The innermost tube of a 6 t crane's telescopic boom is welded from a right and a left half; this is the right one. The tube slides inside another that measures 217 × 387 mm inside, on 15 mm pads with 0.5 mm of play, which sit in 45° chamfers at all four corners. Run out by 3.2 m it must keep 0.8 m of overlap and carry a bending moment of about 90 kNm. At its tail two pads are screwed to this half, each by two M10 screws, 57 and 113 mm from the end. A cylinder head inside is held by two M20 bolts through the side, 60 mm from the end, 32 and 88 mm below mid-height. The boom's head is welded onto the front end, across its edge and to the outside of its sides. It lives outdoors, and 30 are made a year.

Pads and play leave 186 × 356 mm for the tube. I fold each half from 5 mm S355 as half an octagon, 4,260 mm long, with four 45° bends of 15 mm inside radius. The seams then run along the middle of top and bottom, clear of the chamfers where the pads bear.

The closed section has a modulus of about 430,000 mm³, so 90 kNm gives some 210 MPa. That leaves room for the local stress at the pads, which is the harder case in a thin wall. The chamfers bring the pads' load into the bends, the stiffest part of the sheet.

The holes are cut in the flat: four of 10.5 mm in the chamfers for the pad screws, and two of 21 mm in the side for the cylinder's bolts. All six lie within 120 mm of the tail. When the tube is run out, that end stays inside the next one, where the bending has nearly died away.

CAD program (FreeCAD, mm):

```python
"""Boom 5 right. The origin is on the boom's foot pin, with x along the boom: the tail's end is at x = 580, mid-height at z = -175, and the seams lie at y = 0."""

import math
import FreeCAD as App
import Part
from FreeCAD import Vector

BOOM_HALF, BOOM_TOP, BOOM_BOTTOM, BOOM_CHAMFER, BOOM_BEND = 175, 85, -435, 85, 15
BOOM_T = 5
PAD_T = 15
PAD_PLAY = 0.5
BOOM_STEP = BOOM_T + PAD_T + PAD_PLAY
SECTION_X = [(70, 4210), (190, 4380), (320, 4550), (450, 4720), (580, 4840)]
PAD_INSET = 85
PAD_PITCH = 56
PAD_SCREW = 10
RAM_ZS = (-80, -235)
YOKE_BOLT = 28
YOKE_XS = [None, (15, 115), (30, 90), (30, 90), (30, 90)]  # the two ends of the cylinder head in each section, from that section's tail
k = 4
side = -1
tail, nose = SECTION_X[k]


def boom_outline(inset):
    """The corners (y, z) of one half of the base's outside, moved inward by inset, from the bottom up."""
    h, top, low = BOOM_HALF - inset, BOOM_TOP - inset, BOOM_BOTTOM + inset
    c = BOOM_CHAMFER - inset * (2 - math.sqrt(2))
    return [(side * y, z) for y, z in [(h - c, low), (h, low + c), (h, top - c), (h - c, top)]]


def half_boom(inset, r):
    """A solid half of the boom, with its bends rounded to radius r."""
    line = boom_outline(inset)
    path = [(0, line[0][1]), *line, (0, line[3][1])]
    points = [Vector(tail, y, z) for y, z in path]
    solid = Part.Face(Part.makePolygon(points + [points[0]])).extrude(Vector(nose - tail, 0, 0))
    bends = [e for e in solid.Edges if e.BoundBox.XLength > 1 and abs(e.CenterOfMass.y) > 1]
    return solid.makeFillet(r, bends)


outside = k * BOOM_STEP
part = half_boom(outside, BOOM_BEND + BOOM_T).cut(half_boom(outside + BOOM_T, BOOM_BEND))

holes = []

# Screws of the rear pads, through the two chamfers
corners = boom_outline(outside)
for a, b, up in ((corners[0], corners[1], -1), (corners[2], corners[3], 1)):
    outward = Vector(0, side, up).normalize()
    for s in (-1, 1):
        seat = Vector(tail + PAD_INSET + s * PAD_PITCH / 2, (a[0] + b[0]) / 2, (a[1] + b[1]) / 2)
        holes.append(Part.makeCylinder((PAD_SCREW + 0.5) / 2, BOOM_T + 2, seat - outward * (BOOM_T + 1), outward))

# Yoke bolts, through the side wall
yoke_x = tail + sum(YOKE_XS[k]) / 2
for s in (-1, 1):
    holes.append(Part.makeCylinder(21 / 2, 160, Vector(yoke_x, side * 40, RAM_ZS[1] + s * YOKE_BOLT), Vector(0, side, 0)))

result = part.cut(holes).removeSplitter()
Part.show(result)
```
